This part turns the stroke of a gripper's piston into the movement of three jaws: 7.15 mm forward moves each jaw 6 mm out, and back again. Depths are in mm from the body's front face, jaws closed.

Each jaw, at 90°, 210° and 330°, has a T-slot sloping at 40° to the axis: 7.3 wide, 2.7 thick, throat 3.5, lips 2.2. The slot's back meets the front face 4.4 from the axis and moves outward with depth. The body leaves a well 16.3 deep, with arms 8.4 wide reaching 19.7 out; a plate closes it at depth 0.

Behind the well a 13.975 bore guides the part to depth 29.5, through a rubber seal at 27.2. The piston has a 14 bore from depth 37.2 to a shoulder at 44, and is held by an M6 × 30 screw whose head seats at 47.

The force reaches 1.3 kN, and one jaw may take all of it. The part goes in from the front, after the jaws are started in their slots. 1,500 a year, greased once.

Rod and hooks both slide under load, so I take 16MnCr5, turned, milled to three arms, case-hardened, and ground on the rod and the hooks' working faces.

The head is 8.5 high, from depth 7.5 to 16. That leaves 0.3 to the well's floor and, at full stroke, 0.35 to the front plate. Its 35 diameter keeps the arms inside the well.

Each hook is 7 wide and 2.66 thick on a web of 3, with 0.04 of play in the jaw's slot. The back pushes the jaw out, and the two undersides pull it in.

The hooks must find their slots blind during assembly. The toes have chamfered corners, and a 30° ramp on each heel catches the jaw's lips.

The rod is 13.94 and ends at depth 44 with a slim 20° taper that slips through the seal. A 0.8 relief behind the head gives the grinding wheel somewhere to run out. The M6 thread is 28.5 deep, for 27 of screw.

The part in CadQuery (millimetres):

```python
"""Wedge."""

from math import cos, radians, sin, tan
import cadquery as cq

JAW_ANGLES = (90, 210, 330)
HOOK_ANGLE = 40  # of the wedge's hooks to the axis
TAP_DRILL = {2: 1.6, 2.5: 2.05, 3: 2.5, 4: 3.3, 5: 4.2, 6: 5}
DRILL_POINT = 140
PLAY = 0.06  # off the jaws and the rod; the housing's hard coat takes 0.025 and leaves 0.035
HOOK_PLAY = 0.04  # off the hooks, ground steel on ground steel
LEAD_CHAMFER = 0.3
ROD_BORE = 14
LEAD_IN, LEAD_ANGLE = 1.2, 20  # where a seal is pushed on or in
LEAD_RISE = LEAD_IN * tan(radians(LEAD_ANGLE))
HOOK_R = 4.4  # the slope meets the jaw face at this radius
HOOK_W = 7
HOOK_T = 2.7
WEB_W = 3
LIP_T = 2.2
HOOK_ROOM = 0.3
HEAD_TOP, HEAD_H, HEAD_D, HEAD_FILLET, HEAD_RUNOUT = 7.5, 8.5, 35, 3.5, 0.3
HEAD_END = HEAD_TOP + HEAD_H
TOE_CHAMFER = 1.5
HEEL_H = 0.9
HEEL_ANGLE = 30
HEEL_R = HOOK_R + (HEAD_END - HEEL_H) * tan(radians(HOOK_ANGLE)) - HOOK_T / cos(radians(HOOK_ANGLE))
ROD_END, RELIEF_W, RELIEF_D = 44, 0.8, 13.3
TIE_M = 6
TIE_THREAD = 28.5
TIE_DRILL = 30.5
PAST = 40  # a cut that runs right out of the piece


def point_length(d):
    return d / 2 / tan(radians(DRILL_POINT / 2))


def hook_plane():
    """Square to a hook's slope: x across the jaw, y out of the hook's back."""
    return cq.Plane((HOOK_R, 0, 0), (0, 1, 0), (sin(radians(HOOK_ANGLE)), 0, -cos(radians(HOOK_ANGLE))))


def turned(points, z=0):
    """A turned shape from its (radius, z) outline."""
    return cq.Workplane("XZ", origin=(0, 0, z)).polyline(points).close().revolve(360, (0, 0), (0, 1))


def around(tool, angle):
    return tool.rotate((0, 0, 0), (0, 0, 1), angle)


rod, head_end = (ROD_BORE - PLAY) / 2, -HEAD_END

# Turned blank: head, grinding relief, rod and the seal's lead-in
wedge = turned([
    (0, -HEAD_TOP), (HEAD_D / 2, -HEAD_TOP), (HEAD_D / 2, head_end), (RELIEF_D / 2, head_end), (RELIEF_D / 2, head_end - RELIEF_W),
    (rod, head_end - RELIEF_W), (rod, -ROD_END + LEAD_IN), (rod - LEAD_RISE, -ROD_END), (0, -ROD_END),
])

# Three arms, with a gap halfway between each two
corner = HOOK_W / 2 / sin(radians(60))
gap = (
    cq.Workplane("XY", origin=(0, 0, head_end - HEAD_RUNOUT))
    .polyline([
        (corner, 0),
        (corner + PAST * cos(radians(60)), -PAST * sin(radians(60))),
        (corner + PAST * cos(radians(60)), PAST * sin(radians(60))),
    ])
    .close()
    .extrude(PAST)
    .edges("|Z and <X")
    .fillet(HEAD_FILLET)
)
for a in JAW_ANGLES:
    wedge = wedge.cut(around(gap, a + 60))

# A hook on each arm: its slanted back and the two grooves for the jaw's lips
back = (
    cq.Workplane(hook_plane())
    .center(0, (HEAD_H - HOOK_PLAY) / 2)
    .rect(2 * HOOK_W, HEAD_H)
    .extrude(PAST)
)
groove_y = -HOOK_T + HOOK_PLAY / 2 - (LIP_T + HOOK_ROOM) / 2
grooves = (
    cq.Workplane(hook_plane())
    .pushPoints([(side * (WEB_W + HOOK_W) / 2, groove_y) for side in (1, -1)])
    .rect(HOOK_W, LIP_T + HOOK_ROOM)
    .extrude(PAST)
)
for a in JAW_ANGLES:
    wedge = wedge.cut(around(back, a)).cut(around(grooves, a))

# Lead-ins: a chamfer on both corners of each toe, and a vee across each heel
vee = HEEL_H / tan(radians(HEEL_ANGLE))
toe = (
    cq.Workplane("XY")
    .pushPoints([(HEAD_D / 2, HOOK_W / 2), (HEAD_D / 2, -HOOK_W / 2)])
    .polygon(4, 2 * TOE_CHAMFER)
    .extrude(-PAST)
)
heel = (
    cq.Workplane("XZ")
    .polyline([(HEEL_R - vee, head_end), (HEEL_R + vee, head_end), (HEEL_R, head_end + HEEL_H)])
    .close()
    .extrude(HOOK_W, both=True)
)
for a in JAW_ANGLES:
    wedge = wedge.cut(around(toe, a)).cut(around(heel, a))

# Tapped hole in the rod's end: countersunk mouth, thread, tap drill and the drill's point
drill = TAP_DRILL[TIE_M]
wedge = wedge.cut(turned([
    (0, 0), (TIE_M / 2 + LEAD_CHAMFER, 0), (TIE_M / 2, LEAD_CHAMFER), (TIE_M / 2, TIE_THREAD),
    (drill / 2, TIE_THREAD), (drill / 2, TIE_DRILL), (0, TIE_DRILL + point_length(drill)),
], -ROD_END))

result = wedge
```
